- The fixed axle of a jaw that opens 27° every 1.5 s, in dry indoor air.
- Datum: middle of the pin.
- Each end sits in a cup with an 8 mm reamed bore. The mouth is at 40.3 mm and the floor at 57.1 mm. The last 0.5 mm before the floor is only 7.8 mm wide.
- An M5 screw comes through each floor and reaches 8.2 mm into the pin.
- Two dry PTFE-lined bushes of 8.03 mm bore run on it, from 30.5 to 40 mm on each side.
- Load: 230 N at each bush, in opposite directions, when somebody pushes the chin sideways.
- Needed: two a year. The pin is pushed through blind, from one side.

Dry bushes need a hard, smooth and rust-free partner, so I choose 420 stainless, turned, tempered to 32 HRC and ground to 7.96 mm. That runs freely in the bushes and slides into the cups.

Suppose a cup bears only at half its depth, 13 mm from the bush. It then carries 230 N x 35 / 49 = 165 N, and bending is 165 N x 13 mm = 2.1 N m, or about 43 MPa, so 8 mm is ample.

The length is 114.2 mm, from floor to floor. Each end tapers over 1 mm to 7.2 mm. This guides the pin through the bushes without cutting their lining, and lets it pass the narrow last part of the bore and seat on the floor.

The M5 threads are 12 mm deep. Even the drill point ends 41.4 mm from the middle, inside the cup, so the free part of the pin stays solid.

The model, in build123d:

```python
"""Skull pin."""

from build123d import *

SHEET = 1.9
PLATE = 3.04
PITCH = {3: 0.5, 4: 0.7, 5: 0.8, 6: 1, 10: 1.25}  # M10 is the fine thread of piston rods
RUN = 0.04
SLIDE = 0.01
DRAW_UP = 0.1  # off each end of a bearing shaft, so that its screws clamp the inner rings
POST_HALF = 45
NECK_HALF = 39
SKULL_HALF = 61
JAW_HALF = 39
NECK_BEARING = (12, 24, 15.8)
HEAD_BEARING = (10, 22, 13.8)
FLOOR = 2
PIN_TAPER = 1
JOURNAL_SUNK = 0.3
JAW_SHAFT = 8
BIG_PIN, SMALL_PIN = 10, 5
END_SCREW = {10: 6, 8: 5, 5: 3}  # thread in each end of a pin that sits in holders, by its diameter
END_THREAD = {6: 13, 5: 12, 4: 10, 3: 8}  # and its depth
POST_IN, NECK_IN, SKULL_IN, JAW_IN = POST_HALF - PLATE, NECK_HALF - PLATE, SKULL_HALF - SHEET, JAW_HALF - SHEET


def rounded(corners):
    """A face through corners (x, y, radius)."""
    face = Face(Wire.make_polygon([c[:2] for c in corners]))
    for x, y, radius in corners:
        if radius:
            face = face.fillet_2d(radius, [face.vertices().sort_by_distance((x, y, 0))[0]])
    return face


def blind_hole(d, depth, seat):
    """A tapped hole, with its tapping drill's run-on and point."""
    core, run_on = round(d - PITCH[d], 1), depth + 3 * PITCH[d]
    half = rounded([(0, 0, 0), (d / 2, 0, 0), (d / 2, -depth, 0), (core / 2, -depth, 0), (core / 2, -run_on, 0), (0, -run_on - 0.3 * core, 0)])
    add(Solid.revolve(Plane.XZ * half, 360, Axis.Z).moved(seat), mode=Mode.SUBTRACT)


FLIP = Rot(180, 0, 0)
SHAFTS = {"neck_shaft": (NECK_BEARING[0], SLIDE, POST_IN - DRAW_UP, POST_HALF - JOURNAL_SUNK),
          "post_pin": (BIG_PIN, RUN, POST_IN, POST_HALF - JOURNAL_SUNK), "neck_pin": (BIG_PIN, RUN, NECK_IN, NECK_HALF - JOURNAL_SUNK),
          "head_shaft": (HEAD_BEARING[0], SLIDE, SKULL_IN - FLOOR - DRAW_UP), "head_tail_pin": (BIG_PIN, RUN, NECK_IN - FLOOR),
          "head_rod_pin": (BIG_PIN, RUN, SKULL_IN - FLOOR), "skull_pin": (JAW_SHAFT, RUN, SKULL_IN - FLOOR), "jaw_pin": (SMALL_PIN, RUN, JAW_IN - FLOOR)}


def pin_tip(nominal):
    """The diameter at which a pin's lead-in ends."""
    return 0.9 * nominal


def shaft(nominal, under, half):
    """Its ends stop on the floors of two holders."""
    thread, radius, tip = END_SCREW[nominal], (nominal - under) / 2, pin_tip(nominal) / 2
    with BuildPart() as part:
        with BuildSketch(Plane.XZ):
            Polygon((0, -half), (tip, -half), (radius, PIN_TAPER - half), (radius, half - PIN_TAPER), (tip, half), (0, half), align=None)
        revolve()
        for end in Pos(0, 0, half), Pos(0, 0, -half) * FLIP:
            blind_hole(thread, END_THREAD[thread], end)
    return part.part


result = shaft(*SHAFTS['skull_pin'])
```
